Design the piece that lets a robot's thin plastic covers be screwed to sheet parts without a screw showing outside.

- The covers are 3 mm ABS. Most walls are flat; the nose is bowed, with an inside radius of 517 mm.
- M4 × 12 screws come through sheets 3 or 4 mm thick, which lie square to the wall. Their axes run parallel to the wall, 8 mm from its inner face.
- In one cover four of the pieces stand clear of the walls, between the cover's floor and the sheet, 20 mm apart. There only the floor holds them.
- Worst load: 286 N through a single piece, when the robot pushes an obstacle with 10 N·m at each wheel.
- Covers come off for service many times, so the thread must last.
- One pattern has to serve all 24 places in the robot, or 7,200 a year.

ABS can be solvent-cemented to ABS, so a plain block of the same plastic joins the wall without marking its outside. It is sawn from bar and drilled in a jig. One simple pattern needs no mould.

The block is 24 mm along the wall, 16 mm deep and 20 mm high. The depth puts the hole's axis 8 mm off the wall, and the height fills the 20 mm space. Its 24 × 20 mm back gives 480 mm² of joint, so 286 N makes a mean shear of 0.6 MPa. A piece that stands on the floor is cemented by its 24 × 16 mm end, which less the hole gives 364 mm² and 0.8 MPa. With the sheet 20 mm away, the same load also bends that joint with up to 286 × 20 / (24 × 16² / 6) = 5.6 MPa, against some 40 MPa for ABS itself. On the bowed nose a flat back of this length leaves only 12² / (2 × 517) = 0.14 mm in the middle for cement to fill.

A thread cut in ABS would wear, so the 5 mm hole takes a brass M4 insert 8 mm long. It goes right through, because behind a 3 mm sheet the screw reaches 9 mm, past the insert's end.

CAD program (CadQuery, mm):

```python
"""Cover block."""

import cadquery as cq

BLOCK = (24, 16, 20)  # fixing blocks, cemented in a fixture that holds them by their holes: along the wall, off the wall, high
INSERT = (5, 8)  # brass, M4

hole = INSERT[0]

length, depth, height = BLOCK
result = (
    cq.Workplane("XY", origin=(0, depth / 2, 0))
    .rect(length, depth)
    .circle(hole / 2)
    .extrude(height)
)
```
